A moulded cover closes each side of a robot's wrist, and this seal lies under it. It must keep out dust and splashes, and survive being opened for service. Datum: the hinge axis, x forwards, in the plane of the sealing face.

- Cover edge: 2.5 mm wide. Its outside runs round a 44.2 mm radius at the origin and 23 mm radii at (-112, ±20.5).
- The housing's window runs 8.7 mm inside that line.
- Nine spacers on the cover, 5.2 mm across, hold it 1.35 mm off the face. They stand at (39.2, 0), (24, ±31), (-28, ±38.6), (-74, ±38.4) and (-120, ±36.4).
- The plastic cover must not be bowed between its screws, which are up to 73 mm apart.
- 5 to 40 °C. 4,000 a year, for left and right.

A plastic cover with screws up to 73 mm apart can't press solid rubber evenly, so the seal is soft closed-cell foam. It is 2 mm thick. The spacers stop the cover at 1.35 mm, which squeezes the foam by a third. They are plastic too, with only 12 mm² round a 3.4 mm screw hole: at 50 MPa they yield under 600 N, which an M3 screw reaches at about 0.36 N m. So the screws are tightened to 0.2 N m, beyond the drag of their locking patches.

It is a flat ring, cut on a steel-rule die. The outside is drawn 0.1 mm within the cover's edge. The foam still shows as a line in the 1.35 mm joint, and the die's tolerance and the squeeze may push it out by a few tenths, which does the seal no harm. Nine 5.4 mm holes slip over the spacers, which also hold the ring in place while the cover goes on.

The band is 10.1 mm wide and overhangs the window by 1.5 mm. If it ended at the window, as little as 0.6 mm of foam would be left inside a hole, and it would tear when handled. The overhang makes that at least 2 mm. The shape is the same above and below the centre line, so one piece fits either side.

CAD program (FreeCAD, mm):

```python
"""Wrist gasket."""

import math
import FreeCAD as App
import Part
from FreeCAD import Vector

GASKET_T = 2
SPACER_D = 5.2
side = [(0, 0, 44.2), (-112, 20.5, 23), (-112, -20.5, 23)]
screws = [(39.2, 0), *[(x, side * y) for x, y in ((24, 31), (-28, 38.6), (-74, 38.4), (-120, 36.4)) for side in (1, -1)]]
WRIST_RIM = 8.7


def outline(circles, inset=0.0):
    """The closed line in XY that runs anticlockwise round circles (x, y, r); a negative radius is a hollow bend."""
    ring = [(x, y, max(r - inset, 0.3) if r > 0 else r - inset) for x, y, r in circles]
    normals = [math.atan2(b[1] - a[1], b[0] - a[0]) - math.acos((a[2] - b[2]) / math.dist(a[:2], b[:2])) for a, b in zip(ring, ring[1:] + ring[:1])]
    on = lambda c, turn: Vector(c[0] + c[2] * math.cos(turn), c[1] + c[2] * math.sin(turn), 0)
    edges = []
    for k, circle in enumerate(ring):
        come, go = normals[k - 1], normals[k]
        swing = (go - come) % math.tau if circle[2] > 0 else -((come - go) % math.tau)
        edges.append(Part.Arc(on(circle, come), on(circle, come + swing / 2), on(circle, go)).toShape())
        edges.append(Part.LineSegment(on(circle, go), on(ring[(k + 1) % len(ring)], go)).toShape())
    return Part.Wire(edges)


def flat_face(circles, inset=0.0):
    """The face in XY inside the outline round circles, looking up."""
    return Part.Face(outline(circles, inset))


rim = WRIST_RIM
up = Vector(0, 0, GASKET_T)

seal = flat_face(side, 0.1).extrude(up)
opening = flat_face(side, rim + 1.5).extrude(up)
holes = [Part.makeCylinder(SPACER_D / 2 + 0.1, GASKET_T, Vector(x, y, 0)) for x, y in screws]

result = seal.cut([opening, *holes])
Part.show(result)
```
